- Function: takes a 12 mm square key through the rim of a lathe chuck and drives a ring gear inside.
- Lengths run along the pinion's axis from the chuck's axis, which it crosses square.
- Outer seat: 36 mm bore from 80.5 to 100, where the rim ends. The pinion goes in through it.
- Inner seat: 16 mm bore from 35 to 46.
- Ring gear: 63 straight bevel teeth, module 2.5, 20° pressure angle, addendum 0.8, shift −0.3, apex on the chuck's axis, toe at 59, outer edge at 80. Ratio 5.25; backlash 0.4.
- Retention: a 4.6 mm pin crosses at 90, its middle 17 to the side of the pinion's axis. It takes the outward thrust.
- Torque: up to 160 N m.
- Oiled, with some coolant; spun round the chuck at 2,000 r/min.
- The shop can't generate gears.
- 15,000 a year, three to a chuck.

Everything follows from 160 N m at a mean tooth radius of 13.1 mm, which is 12.2 kN. The inner seat takes about 5.6 kN of the load. That bends the 15.95 mm pilot to about 250 MPa where it meets the teeth, so the corner has a 1.5 mm fillet.

I turn the piece from 16MnCr5 bar, case-harden it and grind the journal and pilot. The 12 teeth are ball-milled gap by gap; a 3 mm neck behind them lets the cutter run out. At the large end they measure 35.7 mm, just under the 35.95 mm journal, so they pass through the outer bore.

The socket is 12.2 mm square and 15 mm deep, broached into a drilled hole 2 mm deeper. The broach cuts about 400 mm³ of steel and the room under the socket is only 340 mm³, so I draw it out at 8 and 12 mm and clear the chips with the drill, and again at full depth. A 5 mm groove in the journal gives the pin a flat wall to bear on. At its 28 mm bottom, 5.6 mm of steel remains outside the socket's corners.

CAD program (CadQuery, mm):

```python
"""Pinion. On its own axis, z, with the apex of the teeth at the origin."""

from math import acos, atan, atan2, cos, hypot, pi, radians, sin, tan
import cadquery as cq

EDGE = 0.5  # broken edges
LEAD_IN = 1  # chamfers that start the close fits
MODULE, PINION_TEETH, SCROLL_TEETH, PRESSURE_ANGLE = 2.5, 12, 63, radians(20)
ADDENDUM, SHIFT, BACKLASH = 0.8, 0.3, 0.4
CONE_DISTANCE = MODULE / 2 * hypot(PINION_TEETH, SCROLL_TEETH)
PINION_GEAR = (PINION_TEETH, SCROLL_TEETH, SHIFT)
TOE = 59
HEEL = 79
JOURNAL_D, JOURNAL_FROM, PINION_END, NECK_D = 36, 82, 98, 24
PILOT_D = 16
PILOT_END = 36
PILOT_FILLET = 1.5
PINION_PLAY = 0.05
SOCKET, SOCKET_DEPTH, SOCKET_CORNER = 12.2, 15, 0.6  # takes the standard 12 mm square chuck key
SOCKET_DRILL, SOCKET_DRILL_DEPTH, SOCKET_MOUTH = 12.5, 17, 14
GROOVE_AT, GROOVE_W, GROOVE_D = 90, 5, 28  # for the retaining pin


def tip_slope(teeth, mate, shift):
    """Radius over length of the cone that a bevel gear's tips lie on."""
    return tan(atan2(teeth, mate) + atan((ADDENDUM + shift) * MODULE / CONE_DISTANCE))


def back_cone(teeth, mate):
    """The plane of a gap's outline, for a gear on the z axis with its apex at the origin."""
    ray = cq.Vector(teeth, 0, mate).normalized()
    return cq.Plane(origin=ray * CONE_DISTANCE, xDir=(0, -1, 0), normal=ray)


def gap_outline(teeth, mate, shift):
    """Involute flanks and round root of one tooth gap, on the back cone; y rises from the pitch circle."""
    pitch_r = MODULE * teeth / 2 / cos(atan2(teeth, mate))
    base_r = pitch_r * cos(PRESSURE_ANGLE)
    half_gap = MODULE * (pi / 4 - shift * tan(PRESSURE_ANGLE)) + BACKLASH / 4
    base_angle = half_gap / pitch_r - tan(PRESSURE_ANGLE) + PRESSURE_ANGLE
    low = tan(acos(min(1, base_r / (pitch_r - (ADDENDUM - shift) * MODULE))))
    high = tan(acos(base_r / (pitch_r + (ADDENDUM + shift) * MODULE + EDGE)))
    rolls = [low + (high - low) * i / 5 for i in range(6)]
    points = [
        (
            base_r * (sin(base_angle + t) - t * cos(base_angle + t)),
            base_r * (cos(base_angle + t) + t * sin(base_angle + t)) - pitch_r,
        )
        for t in rolls
    ]
    slopes = [(sin(base_angle + t), cos(base_angle + t)) for t in (low, high)]
    return (
        cq.Workplane(back_cone(teeth, mate))
        .moveTo(0, 2 * MODULE)
        .lineTo(*points[-1])
        .spline(points[-2::-1], tangents=[(-x, -y) for x, y in reversed(slopes)], includeCurrent=True)
        .tangentArcPoint((-points[0][0], points[0][1]), relative=False)
        .spline([(-x, y) for x, y in points[1:]], tangents=[(-x, y) for x, y in slopes], includeCurrent=True)
        .close()
        .val()
    )


def tooth_gap(teeth, mate, shift):
    """One gap, tapering toward the apex, from before the toe to past the heel."""
    outline = gap_outline(teeth, mate, shift)
    sizes = ((TOE - 1) / CONE_DISTANCE, (HEEL + 3.5) / CONE_DISTANCE)
    return cq.Solid.makeLoft([outline.scale(size) for size in sizes], True)


def drilled(diameter, depth):
    """A blind hole down from z = 0 that ends in a 140 degree point."""
    point = depth + diameter / 2 * tan(radians(20))
    return (
        cq.Workplane("XZ")
        .polyline([(0, 0), (0, -point), (diameter / 2, -depth), (diameter / 2, 0)])
        .close()
        .revolve(360, (0, 0), (0, 1))
    )


gap = tooth_gap(*PINION_GEAR)
pilot_hole = drilled(SOCKET_DRILL, SOCKET_DRILL_DEPTH)
slope, pilot, journal = tip_slope(*PINION_GEAR), (PILOT_D - PINION_PLAY) / 2, (JOURNAL_D - PINION_PLAY) / 2
neck_r = (JOURNAL_FROM - HEEL) / 2
groove_r = GROOVE_W / 2

pinion = (
    cq.Workplane("XZ")
    .moveTo(0, PILOT_END)
    .lineTo(pilot - EDGE, PILOT_END)
    .lineTo(pilot, PILOT_END + EDGE)
    .lineTo(pilot, TOE - PILOT_FILLET)
    .tangentArcPoint((pilot + PILOT_FILLET, TOE), relative=False)
    .lineTo(TOE * slope, TOE)
    .lineTo(HEEL * slope, HEEL)
    # round-bottomed neck and retaining groove
    .lineTo(NECK_D / 2 + neck_r, HEEL)
    .threePointArc((NECK_D / 2, HEEL + neck_r), (NECK_D / 2 + neck_r, JOURNAL_FROM))
    .lineTo(journal - LEAD_IN, JOURNAL_FROM)
    .lineTo(journal, JOURNAL_FROM + LEAD_IN)
    .lineTo(journal, GROOVE_AT - groove_r)
    .lineTo(GROOVE_D / 2 + groove_r, GROOVE_AT - groove_r)
    .threePointArc((GROOVE_D / 2, GROOVE_AT), (GROOVE_D / 2 + groove_r, GROOVE_AT + groove_r))
    .lineTo(journal, GROOVE_AT + groove_r)
    .lineTo(journal, PINION_END - EDGE)
    .lineTo(journal - EDGE, PINION_END)
    .lineTo(0, PINION_END)
    .close()
    .revolve(360, (0, 0), (0, 1))
)
for i in range(PINION_TEETH):
    pinion = pinion.cut(cq.Workplane(obj=gap).rotate((0, 0, 0), (0, 0, 1), 360 / PINION_TEETH * i))

# key socket, broached into a drilled hole with chip room under it
mouth = cq.Solid.makeCone(0, SOCKET_MOUTH / 2, SOCKET_MOUTH / 2, pnt=cq.Vector(0, 0, PINION_END - SOCKET_MOUTH / 2))
socket = (
    cq.Workplane("XY", origin=(0, 0, PINION_END))
    .rect(SOCKET, SOCKET)
    .extrude(-SOCKET_DEPTH)
    .edges("|Z")
    .fillet(SOCKET_CORNER)
)
pinion = pinion.cut(pilot_hole.translate((0, 0, PINION_END))).cut(cq.Workplane(obj=mouth)).cut(socket)

result = pinion
```
